Two battery packs ride on top of a drone's hub. Each is about 200 x 90 x 65 mm and 2.5 kg, lies along y and is centred at x = ±50. This part carries them.

- It stands on four posts with M3 threads at (±78, ±78) from the hub's centre.
- The flight controller's top is 6 mm below its underside.
- Each pack is held by two straps, 20 mm wide and 1.5 mm thick, that cross beneath it at y = ±50.
- Each pack lies on a pad of hook tape, 25 mm wide, 160 mm long and 2 mm thick, centred at x = ±50.
- Two 9 mm pack leads come up at (±11, 106).
- A 3 mm cable from a mast at x = 126 comes down at x = 118 and dips under the deck near y = -8.
- At full thrust without a payload the packs press with about 200 N.
- Dry outdoor use; 50 a year.

Packs of 5 kg in all are a light load for a flat plate, so 3 mm phenolic laminate will do. Taking a strip 150 mm wide between the posts and a modulus of 7 GPa, it sags about 4 mm under 200 N spread evenly, out of the 6 mm above the flight controller; that is still to be tested.

The deck is 220 mm square with 90 mm corner radii. That drops the corners the packs don't need and still leaves 6 mm of laminate outside each post's hole, and 4.5 mm outside its countersink.

Four slots of 30 x 4 mm at (±30, ±50) let the straps through under the packs. A notch 10 mm deep at the rear edge passes both pack leads. Notches 20 mm deep are cut in both sides, and the one at +x takes the mast cable. There are also two small windows and eight 4.5 mm holes. The router cuts everything in one clamping, flat on the table with the top side up; the countersinks take a second tool, a 90 degree cutter.

The packs lie over the post holes. The heads of M3 button screws would stand 1.65 mm high there, only 0.35 mm below packs on 2 mm pads; the deck's sag would use that up, and the heads could then press into the lithium cells. So the four post holes have countersinks from above, 7 mm across at 90 degrees, for M3 countersunk screws, whose heads are at most 6.72 mm across and lie flush. The countersinks are 1.8 mm deep and leave 1.2 mm of the laminate below them.

CAD program (build123d, mm):

```python
"""Battery deck."""

from build123d import *

M3_CLEAR, M3_SUNK = 3.4, 7  # the last is the countersink for ISO 10642
CORNER_R = 4  # routed corners
DECK, DECK_R, DECK_T = 220, 90, 3
DECK_POST_AT = 78
DECK_NOTCH, LEAD_NOTCH = (20, 40), (36, 10)
DECK_WINDOW, DECK_WINDOW_AT = (14, 32), 27
DECK_HOLE_D, DECK_SIDE_HOLE, DECK_END_HOLE = 4.5, (84, 35), (32, 96)
STRAP_SLOT, STRAP_AT = (4, 30), (30, 50)


def four(x, y):
    return [(x, y), (-x, y), (-x, -y), (x, -y)]


DECK_POSTS = four(DECK_POST_AT, DECK_POST_AT)

with BuildPart() as deck:
    with BuildSketch() as outline:
        RectangleRounded(DECK, DECK, DECK_R)
        with Locations((-DECK / 2, 0), (DECK / 2, 0)):
            Rectangle(2 * DECK_NOTCH[0], DECK_NOTCH[1] + 1, mode=Mode.SUBTRACT)
        with Locations((0, DECK / 2)):
            Rectangle(LEAD_NOTCH[0] - CORNER_R, 2 * LEAD_NOTCH[1], mode=Mode.SUBTRACT)
        fillet([v for v in outline.vertices() if abs(v.X) < LEAD_NOTCH[0] / 2 or abs(v.Y) < DECK_NOTCH[1]], CORNER_R - 1)
        with Locations(*four(*STRAP_AT)):
            SlotOverall(STRAP_SLOT[1], STRAP_SLOT[0], rotation=90, mode=Mode.SUBTRACT)
        with Locations((-DECK_WINDOW_AT, 0), (DECK_WINDOW_AT, 0)):
            RectangleRounded(*DECK_WINDOW, CORNER_R, mode=Mode.SUBTRACT)
    extrude(amount=DECK_T)
    with Locations(*[(x, y, DECK_T) for x, y in DECK_POSTS]):  # the packs lie over these screws
        CounterSinkHole(M3_CLEAR / 2, M3_SUNK / 2, counter_sink_angle=90)
    with Locations(*four(*DECK_SIDE_HOLE), *four(*DECK_END_HOLE)):
        Hole(DECK_HOLE_D / 2)

result = deck.part
```
